- One of a pair under a drone's belly; a sliding battery plate hangs on them by its edges.
- Datum: the rail's row of M3 screws, fore and aft. There are four threads, 26 mm apart, in the belly above.
- A 3 mm packing strip lies between rail and belly, with its inner edge 4 mm inboard of the row.
- The battery plate is 2.5 mm thick, and its edge runs 4.25 mm inboard of the row. Strap slots in it begin 9.75 mm inboard and must stay free. Webbing 1.2 mm thick runs from them round the pack.
- A pad under the plate carries the pack 4 mm below it. Wide packs reach under the rails and mustn't rest on them.
- Load: 40 N a rail at full throttle without a camera, 45 N in a 10 g knock.
- Outdoors, grit and grass; 600 a year.

A flat strip is enough here. It is 13 mm wide and 93 mm long, with its inner edge 7 mm inboard of the screws. That puts 2.75 mm of rail under the plate's edge and leaves 2.75 mm to the strap slots.

Strength doesn't set the thickness. In a 10 g knock, 45 N at the end of the 3 mm lip bends a 93 x 3 mm section with only about 1 MPa. The screw heads set it: they must lie flush, as a pack passes just below. An M3 countersink takes 1.7 mm, so a 3 mm strip keeps 1.3 mm under the head. On a 4 mm pad alone, the rail's underside would be about 1 mm above the pack. That is 0.2 mm too little for packs wider than 56 mm, whose 1.2 mm straps pass through this gap and would rub and jam on the rails. A 5 mm pad wouldn't free them: the top of webbing drawn taut from its slot round the corner of a 60 mm pack is only 2 mm below the plate where it meets the rail's inner edge, which reaches 3 mm down.

So before the rails are made, the battery plate's designer must put a 4 mm laminate packing in the pad's place, bonded under the plate and with the plate's own strap slots, and a 2 mm pad below it, between the slots. The webbing then turns outward 4 mm down, 1 mm clear of the rails, and has 2 mm of room above the pack, which hangs 3 mm below the rails. The plate's front stop is to reach 2 mm lower to catch the pack. The packing ends 0.8 mm short of the rails, and this sets their inner edge: 7 mm inboard of the screws, it leaves the packing a 1.95 mm wall outboard of the slots to take the straps' pull. At 8 mm the wall would be under 1 mm.

Phenolic laminate slides dry against the plate, doesn't corrode and is routed from sheet with its countersunk side up. Both ends are alike, so one part turned half round serves the other side.

The part in FreeCAD (millimetres):

```python
"""Battery rail. The origin lies on the row of screws; the countersinks face -Z."""

import FreeCAD as App
import Part
from FreeCAD import Vector

M3_CLEAR = 3.4
M3_SINK = 6.8  # ISO 10642
RAIL_X = 35
RAIL_PITCH = 26
RAIL_SCREWS = 4
RAIL_LENGTH = 93
RAIL_T = 3
RAIL_INSIDE = 28  # leaves room for a wall outboard of the strap slots in the plate's packing
RAIL_OUTSIDE = 41
RAIL_HOLES = [(k - (RAIL_SCREWS - 1) / 2) * RAIL_PITCH for k in range(RAIL_SCREWS)]

rail = Part.makeBox(
    RAIL_OUTSIDE - RAIL_INSIDE,
    RAIL_LENGTH,
    RAIL_T,
    Vector(RAIL_INSIDE - RAIL_X, -RAIL_LENGTH / 2, 0),
)
rail = rail.makeFillet(1.5, [e for e in rail.Edges if e.BoundBox.ZLength > RAIL_T / 2])

sink_depth = (M3_SINK - M3_CLEAR) / 2  # 90 degree countersink
for y in RAIL_HOLES:
    rail = rail.cut(Part.makeCylinder(M3_CLEAR / 2, RAIL_T + 2, Vector(0, y, -1)))
    rail = rail.cut(Part.makeCone(M3_SINK / 2, M3_CLEAR / 2, sink_depth, Vector(0, y, 0)))

result = rail
Part.show(result)
```
